Someone walking beside the rover must be able to slap its stop button with 100 N. The button has to stand out past the edge of the equipment tray, and your part holds it there.

Datum: x = 0 is the face that the button sits on, pointing outward; z = 0 is the tray's top. The tray is 2 mm aluminium and starts at x = 35. It has two 4.5 mm holes on the button's centre line, at x = 60 and 84, for M4 × 16 screws with nuts below. The button has an M16 thread 11 mm long, a 24 mm shoulder with a 1 mm seal, and a body that reaches 28 mm behind the shoulder. Its nut is 19 mm across flats and 3 mm thick, and is tightened from behind with a deep socket. Two thin leads leave to the rear. Outdoors, 20 a year.

The nut decides the shape. It needs a straight way in for a 19 mm socket, so the body is a barrel with a 28 mm bore, open at the back, where the leads also leave. The barrel is 34 mm outside and 48 mm long, which covers the button's body. Its front wall is 3 mm thick with a 16.3 mm hole, so the thread passes through seal and wall and still fills the nut.

The barrel's axis lies 21 mm above the tray. A slap of 100 N tips the part by 2.1 N m about the foot's inner end at x = 92. The outer screw, 32 mm from there, holds that with at most 66 N. The foot is 6 mm thick, and a 3 mm gusset on each side ties it to the barrel, with room between them for the screws.

At twenty a year I have it sintered in PA12, which is tough under blows and needs no support in the deep bore.

The model, in CadQuery:

```python
"""Stop pod. Holds the stop button out over the frame, facing -x; its foot lies on the tray, which is z = 0."""

import cadquery as cq

M4_CLEAR = 4.5
BUTTON_D = 16
POD_Z = 21
POD_D = 34
POD_L = 48
POD_WALL = 3
POD_FOOT, POD_FOOT_T, POD_HOLES = (36, 92), 6, (60, 84)

heel, toe = POD_FOOT

# foot, with a gusset at each side
foot = (
    cq.Workplane("XZ")
    .polyline([(heel, 0), (toe, 0), (toe, POD_FOOT_T), (POD_L, POD_Z), (heel, POD_Z)])
    .close()
    .extrude(POD_D / 2, both=True)
    .cut(
        cq.Workplane("XY", origin=(POD_L, 0, POD_FOOT_T))
        .box(toe, POD_D - 2 * POD_WALL, POD_Z, centered=(False, True, False))
    )
)

# barrel, open toward the leads
barrel = (
    cq.Workplane("YZ", origin=(0, 0, POD_Z))
    .circle(POD_D / 2)
    .extrude(POD_L)
    .faces("<X")
    .chamfer(1)
)

result = (
    foot.union(barrel)
    .copyWorkplane(cq.Workplane("YZ", origin=(POD_L, 0, POD_Z)))
    .cboreHole(BUTTON_D + 0.3, POD_D - 2 * POD_WALL, POD_L - POD_WALL, POD_L)
    .copyWorkplane(cq.Workplane("XY", origin=(0, 0, POD_FOOT_T)))
    .pushPoints([(x, 0) for x in POD_HOLES])
    .hole(M4_CLEAR, POD_FOOT_T)
)
```
